Two over-centre latches hold down the sealed battery lid of a seagoing drone, and each has one of these levers, worked by wet fingers. That makes 6,000 a year.

Take the pivot as datum. It is a 2 mm spring pin fixed in two hull lugs, each 4.8 wide, centred 8.5 either side of the middle. When shut, the hook's 2 mm pin lies 14.5 below the pivot and 0.95 inboard. That pin, a coiled spring pin too, is fixed in the hook, a frame whose window is 33 wide and surrounds the lever. At that height the hull's side is 3.5 inboard of the pivot, and the shut lever rests on it.

The hook pulls up with 35 N along a line 3.5 inboard of the pivot. The lever swings out by 159 degrees. It must not flap open in flight when the lid's seal has gone slack.

The pull holds the lever shut with 35 × 3.5 = 120 N mm. I carry the tail 21.5 mm below the pivot, so a finger opens it with about 6 N, plus the pin's grip. The tail kicks outward to let the finger in behind it.

Glass-filled nylon is stiff enough for eyes only 5 mm thick and doesn't corrode. The lever is moulded, pulled square to its face, with 0.6 degrees of taper on its sides. It is 32.55 mm wide at most, to swing inside the hook's window, and two slots 5.25 wide clear the lugs.

The cross holes are drilled afterwards in a jig, which saves long thin cores in the mould. The two differ on purpose. The hook's pin must turn freely, and between the hook's sides a 2 mm coiled pin springs back to as much as 2.28 mm. A 2.2 mm hole would be up to 0.08 mm too small and could bind on it. This hole is therefore 2.35 mm, which clears the fattest pin by 0.07 mm and still leaves 1.3 mm of nylon round it. The pivot hole is 1.95 mm, so the spring pin grips the lever and holds it still when the hook is slack.

The model, in build123d:

```python
"""Latch lever, shut, in the drone's coordinates: x points outward and z up, and the pivot runs along y at x = 59.7, z = 175."""

import math
from build123d import *

LUG_L = 4.8
LATCH_W = 44
LATCH_WINDOW = 33
LATCH_LUG_Y = 8.5
LEVER_AT = (59.7, 175)
HOOK_AT = (58.75, 160.5)
EYE_R = 2.5
PIN_FREE = 2.35  # a 2 mm coiled pin springs back to as much as 2.28 between the hook's sides
PIN_TIGHT = 1.95


def tan(angle):
    return math.tan(math.radians(angle))


def peg(at, way, d, length, draft=0.0):
    """A round boss or core pin, d across at its start; it widens by draft along the way."""
    plane = Plane(at, z_dir=way)
    if not draft:
        return Solid.make_cylinder(d / 2, length, plane)
    return Solid.make_cone(d / 2, d / 2 + length * tan(draft), length, plane)


def lever_profile():
    (x0, z0), (x1, z1) = LEVER_AT, HOOK_AT
    with BuildSketch(Plane.XZ) as profile:
        with Locations(LEVER_AT, HOOK_AT):
            Circle(EYE_R)
        Polygon((x0 - 1, z0), (x1 - 1, z1), (x1 + 1.2, z1 - 7), (x1 + 3.2, z1 - 7), (x1 + EYE_R + 0.1, z1), (x0 + EYE_R + 0.1, z0), align=None)
    return profile.sketch


def latch_lever_moulding():
    inner = Plane.YZ.offset(HOOK_AT[0] - EYE_R - 0.1)
    with BuildPart() as lever:
        extrude(lever_profile(), amount=LATCH_WINDOW / 2, both=True)
        with BuildSketch(inner):
            with Locations((0, HOOK_AT[1])):
                Rectangle(LATCH_WINDOW - 0.45, 50)
            with Locations(*[(y, LEVER_AT[1]) for y in (-LATCH_LUG_Y, LATCH_LUG_Y)]):
                RectangleRounded(LUG_L + 0.45, 11, 1, mode=Mode.SUBTRACT)
        extrude(amount=10, taper=0.6, mode=Mode.INTERSECT)
    return lever.part


LEVER_HOLES = [(LEVER_AT, PIN_TIGHT), (HOOK_AT, PIN_FREE)]  # the spring pin's grip keeps the lever shut even when the hook is slack

with BuildPart() as lever:
    add(latch_lever_moulding())
    add([peg((x, -LATCH_W / 2, z), (0, 1, 0), d, LATCH_W) for (x, z), d in LEVER_HOLES], mode=Mode.SUBTRACT)

result = lever.part
```
